- Job: holds the bearings of a horizontal cutter spindle that turns at 6,000 rpm, and slides with it to line up the cutter.
- Datum: the spindle's shoulder; distances run back from there.
- Housing: a slit bore of 95 mm that is pinched shut; axial travel ±10 mm.
- Front bearings: two, 68 mm outside, from 22 to 52 mm. Behind them sits a lock nut of 58 mm diameter, to 61 mm.
- Rear bearings: two, 62 mm outside, from 208 to 236 mm; they must float. A 2 mm wave washer follows.
- End caps seat at 20 and 240 mm, each with a 2 mm spigot and four M5 screws on a 57 mm square.
- A setting nut, 20 mm long, sits at 130 mm on a face 45 mm from the axis; two M6 screws, 15 mm apart.
- Load: a 600 N knot, which puts 1.27 kN on the front bearings and 0.67 kN on the rear.
- Dusty air; 720 a year.

The barrel sets how true the cutter runs, so the outside and both seats must share one axis. I turn it from thick C45 tube and grind all three.

The outside is 94.96 mm, which slides in the 95 mm bore until the housing is pinched. Length is 220 mm between the caps' seats. The front seat is 68 mm and 32 mm deep: two bearings and the cap's spigot, so the cap clamps them. The rear seat is 62 mm and 34 mm deep. That leaves 2 mm between the bearings and the seat's inner end, so the washer can press them forward and take up their play.

Between the seats the bore is 60 mm, which clears the 58 mm lock nut by 1 mm all round and leaves a shoulder for the front bearings. The thinnest wall, at the front seat, is 13.5 mm. It takes the M5 threads at 40.3 mm radius with metal on both sides.

A flat 20 mm long, 45 mm from the axis, seats the setting nut. Its two M6 threads are 10.5 mm deep and stop short of the bore.

CAD program (OpenSCAD, mm):

```openscad
// Level barrel.

$fn = 192;
eps = 0.01;

PLAY = 0.04;  // of a running fit, off the shaft

BARREL_LENGTH = 220;
BARREL_D = 95;
BARREL_BORE = 60;
BARREL_TOP = -20;
BARREL_LEAD = 1;
SEAT_LEAD = 0.5;
CAP_SPIGOT = 2;

// Bearings: bore, outside diameter, width
NOSE_BEARING = [40, 68, 15];  // 7008 back to back, fixed
TAIL_BEARING = [35, 62, 14];  // 6007, floating
NOSE_Z = BARREL_TOP - CAP_SPIGOT - 2 * NOSE_BEARING[2];
PRELOAD_GAP = 2;

CAP_SCREW_D = 5;
CAP_SCREW_LENGTH = 12;
CAP_SCREW_GRIP = 3;
CAP_SCREW_PITCH = 0.8;
CAP_SCREW_AT = 28.5;
CAP_TAP_DEPTH = CAP_SCREW_LENGTH - CAP_SCREW_GRIP + 2 * CAP_SCREW_PITCH;

LUG_Z = -130;  // place of the setting nut
LUG_FLAT = -45;
LUG_T = 20;
LUG_W = 30;
LUG_SCREW_D = 6;
LUG_SCREW_AT = 7.5;
LUG_TAP_DEPTH = 10.5;

end = BARREL_TOP - BARREL_LENGTH;

// Where the tail bearings end and the wave washer begins.
tail_z = end + CAP_SPIGOT + PRELOAD_GAP;
tail_seat_end = tail_z + 2 * TAIL_BEARING[2] + 2;

// The turned barrel, with its bore and bearing seats.
module barrel() {
    r = (BARREL_D - PLAY) / 2;
    bore_r = BARREL_BORE / 2;
    nose_r = NOSE_BEARING[1] / 2;
    tail_r = TAIL_BEARING[1] / 2;

    rotate_extrude()
        polygon([
            [r - BARREL_LEAD, end],
            [r, end + BARREL_LEAD],
            [r, BARREL_TOP - BARREL_LEAD],
            [r - BARREL_LEAD, BARREL_TOP],
            [nose_r + SEAT_LEAD, BARREL_TOP],
            [nose_r, BARREL_TOP - SEAT_LEAD],
            [nose_r, NOSE_Z],
            [bore_r, NOSE_Z],
            [bore_r, tail_seat_end],
            [tail_r, tail_seat_end],
            [tail_r, end + SEAT_LEAD],
            [tail_r + SEAT_LEAD, end]
        ]);
}

// A tapped hole going up from z = 0.
module tapped(d, depth) {
    translate([0, 0, -eps])
        cylinder(d = d, h = depth + eps);
}

module cap_holes() {
    for (x = [-CAP_SCREW_AT, CAP_SCREW_AT], y = [-CAP_SCREW_AT, CAP_SCREW_AT])
        translate([x, y, 0])
            tapped(CAP_SCREW_D, CAP_TAP_DEPTH);
}

difference() {
    barrel();

    // Flat for the lug
    translate([-LUG_W, -BARREL_D, LUG_Z - LUG_T / 2])
        cube([2 * LUG_W, BARREL_D + LUG_FLAT, LUG_T]);

    // Lug screws
    for (x = [-LUG_SCREW_AT, LUG_SCREW_AT])
        translate([x, LUG_FLAT, LUG_Z])
            rotate([-90, 0, 0])
                tapped(LUG_SCREW_D, LUG_TAP_DEPTH);

    // Cap screws, nose and tail
    translate([0, 0, BARREL_TOP])
        mirror([0, 0, 1])
            cap_holes();
    translate([0, 0, end])
        cap_holes();
}
```
